This part joins a stack of sprocket discs to the 25 mm drive shaft of a robot's track and must turn on that shaft when its 10 mm cross pin is drawn for towing. Under this part the shaft is turned to 24.95 mm. From the track's middle plane, the shaft's collar stops it 35 mm inboard, a circlip holds it 60.2 mm outboard, and the pin lies 48 mm outboard. The discs have 44 mm bores and four M8 bolts on a 64 mm circle. A 15 mm toothed disc is centred on the plane, a 15 mm ring lies outboard of it, and two 12 mm drums start 22.5 mm to either side. The track's guide horns reach in to a radius of 46 mm beside the teeth. Peak torque is 110 Nm, the track's pull 5.4 kN, and mud is constant. Production takes 200 a year.

The space inboard of the toothed disc has to be filled and the stack has to be centred, so one turned piece does both. A flange 84 mm in diameter and 15 mm thick fills the gap up to the inner drum and clears the horns by 4 mm. The 43.9 mm barrel centres all the discs.

The barrel is 95 mm long, from the collar almost to the circlip, with 0.2 mm of float. This gives the overhung track a long seat on the shaft. At peak torque the pin carries 110 Nm / 25 mm = 4,400 N at each side of the shaft, or 56 MPa in shear.

C45 is strong enough for the pin's pressure on the 9.5 mm wall. Bore, barrel and flange face are turned in one chucking so that the teeth run true. The bore is masked when the rest is zinc-plated. The barrel is plated too, because its last 25.5 mm stand out of the outer drum into the mud; 0.01 mm of zinc still leaves it 0.08 mm of play in the discs.

The model, in build123d:

```python
"""Sprocket hub. With its pin drawn it turns on the greased shaft, so that a robot without power can be pushed or towed."""

from build123d import *

CLEAR = {3: 3.4, 4: 4.5, 5: 5.5, 6: 6.6, 8: 9, 10: 11, 12: 13, 16: 16.3}
SHAFT_D = 25
SPROCKET_HALF, SPROCKET_PILOT, SPROCKET_FLANGE, SPROCKET_CIRCLE = 35, 44, 84, 64
PIN_BORE = 10.2
PIN_AT = 48
HUB_END = 60
TOOTH_T = 15
DRUM_SPOKES = 4
BOLT_TURN = 45


def outline(points, plane=Plane.XY):
    with BuildSketch(plane) as sketch:
        Polygon(*points, align=None)
    return sketch.sketch


def solid_of(profile):
    """The half section of a turned piece without a bore."""
    return outline([(0, profile[0][1]), *profile, (0, profile[-1][1])], Plane.XZ)


PILOT_R = SPROCKET_PILOT / 2 - 0.05
HUB_PROFILE = [(PILOT_R - 1, HUB_END), (PILOT_R, HUB_END - 1), (PILOT_R, -TOOTH_T / 2), (SPROCKET_FLANGE / 2 - 0.5, -TOOTH_T / 2),
               (SPROCKET_FLANGE / 2, -TOOTH_T / 2 - 0.5), (SPROCKET_FLANGE / 2, 0.5 - 1.5 * TOOTH_T), (SPROCKET_FLANGE / 2 - 0.5, -1.5 * TOOTH_T),
               (PILOT_R, -1.5 * TOOTH_T), (PILOT_R, 1 - SPROCKET_HALF), (PILOT_R - 1, -SPROCKET_HALF)]

with BuildPart() as hub:
    revolve(solid_of(HUB_PROFILE))
    Hole(SHAFT_D / 2)
    chamfer(hub.edges().filter_by(GeomType.CIRCLE).group_by(SortBy.RADIUS)[0], 0.6)
    with Locations(Pos(0, 0, PIN_AT) * Rot(0, 90, 0)):
        Hole(PIN_BORE / 2)
    with PolarLocations(SPROCKET_CIRCLE / 2, DRUM_SPOKES, BOLT_TURN):
        Hole(CLEAR[8] / 2)

result = hub.part
```
